In the foot pump of a barber chair, treading the pedal past its normal stroke must open a ball valve so that the seat sinks. This part carries the push from crank to ball. Heights are from the top of the closed ball.

- The ball is reached through a 6 mm throat, which widens to a 15 mm hole by 7.7 mm. That hole ends at the valve block's top face, at 61.7 mm.
- A return spring, 23 mm outside and 17.4 mm inside, stands on that face. It must be held at a length of 50 mm, where it gives 150 N.
- The pump head's underside, at 163.7 mm, is the upper stop. A 14 mm bore with a lip seal leads out through the head to 189.7 mm.
- The crank arrives at 196.1 mm and pushes down 3.6 mm, with up to 230 N.
- At rest the ball must be free by 1.5 mm.
- Oil returning through the throat must be slowed.
- Runs in hydraulic oil; 1,200 a year.

All the features are round and on one axis, so the rod is turned from free-cutting steel and hard chromed for the lip seal. It is 194.6 mm long, which leaves the 1.5 mm gap over the ball when the crank just touches its top.

The tip is 5.5 mm across in the 6 mm throat. The ring of 0.25 mm round it meters the oil, so the seat sinks slowly. The tip is 11 mm long. With the rod fully down, the 13 mm body above it still stays about 1 mm above the point where the 15 mm hole narrows.

That body also passes inside the spring. A 23 mm collar sits on the spring at its 50 mm length and reaches up to the head's underside, where the spring holds it. Above the collar a 13.8 mm stem slides through the head. It still stands out by almost 3 mm at the end of the push, so the crank never reaches the head.

The part in CadQuery (millimetres):

```python
"""Release rod, tip down. Its z = 0 is the end of the tip, 1.5 mm above the top of the closed ball.

WELL, HEAD_Z and SHAFT[1] are heights from the floor; CHAMBER and BALL_Z are from the valve block's underside.
"""

from math import radians, sin, sqrt, tan
import cadquery as cq

POINT = tan(radians(31))
WELL = 18
STEM_D = 14
BLOCK_H = 92
HEAD_Z = 212
BALL_D = 8
THROAT = 6
CHAMBER_D = 9
CHAMBER = 28
BALL_Z = CHAMBER + (CHAMBER_D - THROAT) / 2 * POINT - sqrt(BALL_D**2 - THROAT**2) / 2
RELEASE_GAP = 1.5
RELEASE_SPRING = dict(outer=23, wire=2.8, active_coils=8, free_length=66, fitted_length=50)  # a stroke ends on it, and the foot must tread harder to lower the chair
SHAFT = (-45, 270)
PUMPING = 28
CRANK_L = 72
CRANK_NOSE = 7
CRANK_REST = 13
EDGE = 0.5  # chamfer of the outside corners


def nose_height(pressed):
    """Height of the crank's underside where it meets the rod, with the pedal pressed by so many degrees."""
    return SHAFT[1] + CRANK_L * sin(radians(CRANK_REST - pressed)) - CRANK_NOSE


RELEASE_TOP = nose_height(PUMPING)
RELEASE_Z = WELL + BALL_Z + BALL_D / 2 + RELEASE_GAP


def turned(d, start, end):
    """A plain cylinder along the rod, from one height to the other."""
    return cq.Workplane("XY", origin=(0, 0, start)).circle(d / 2).extrude(end - start)


RELEASE_SEAT = WELL + BLOCK_H + RELEASE_SPRING["fitted_length"]

seat = RELEASE_SEAT - RELEASE_Z
head = HEAD_Z - RELEASE_Z
top = RELEASE_TOP - RELEASE_Z

tip = turned(THROAT - 0.5, 0, 11).faces("<Z").edges().chamfer(EDGE)  # its tip meters the oil in the throat
rod = turned(13, 11, seat).faces("<Z").edges().chamfer(EDGE)
collar = turned(RELEASE_SPRING["outer"], seat, head).faces("<Z or >Z").edges().chamfer(EDGE)
stem = turned(STEM_D - 0.2, head, top).faces(">Z").edges().chamfer(EDGE)

result = tip.union(rod).union(collar).union(stem)
```
